- Keeps a motor's front ball bearing from moving backwards out of its seat.
- Bearing: outer ring 90 mm outside, with a flat face from 76 to 88 mm diameter. That face is the datum, and it stands 0.15 mm proud of the aluminium boss around it.
- Four M3 screws come through the boss from the front, on a 100 mm circle. They end 3.5 mm beyond the datum, and no tool can reach behind.
- The shaft through it is 49 mm thick. Other rotating parts begin 5 mm beyond the datum, or 6 mm outside 75 mm diameter.
- The live winding begins at 115 mm diameter; leave it as much air as possible.
- Thrust: 300 N. Temperature: up to 110 °C.
- 3,000 a year.

With no access from behind, the part has to be its own nut: a flat ring with four M3 threads. Mild steel holds these threads well. A flat ring needs no tool when it is laser-cut; it is then drilled, tapped and zinc plated.

It is 4 mm thick. The screws engage over 3.5 mm, seven turns of thread, without coming out at the back, and 2 mm stays free to the rotating parts. Each screw carries 75 N of the thrust.

The 79 mm bore lets the ring bear on the outer race's face and stay clear of the bearing's seal. The 109 mm outside leaves 3 mm of steel beyond each thread and 3 mm of air to the winding.

Because the bearing stands proud, tightening the screws squeezes its ring before the plate can rest on the boss.

The part in OpenSCAD (millimetres):

```openscad
// Bearing retainer.

$fn = 192;

RETAINER_CIRCLE = 100;
RETAINER_M = 3;
RETAINER_D = 109;
RETAINER_BORE = 79;
RETAINER_T = 4;

eps = 0.01;

module bearing_retainer_blank() {
    linear_extrude(RETAINER_T)
        difference() {
            circle(d = RETAINER_D);
            circle(d = RETAINER_BORE);
        }
}

difference() {
    bearing_retainer_blank();
    for (a = [0 : 90 : 270])
        rotate([0, 0, a])
            translate([RETAINER_CIRCLE / 2, 0, -eps])
                cylinder(d = RETAINER_M, h = RETAINER_T + 2 * eps);
}
```
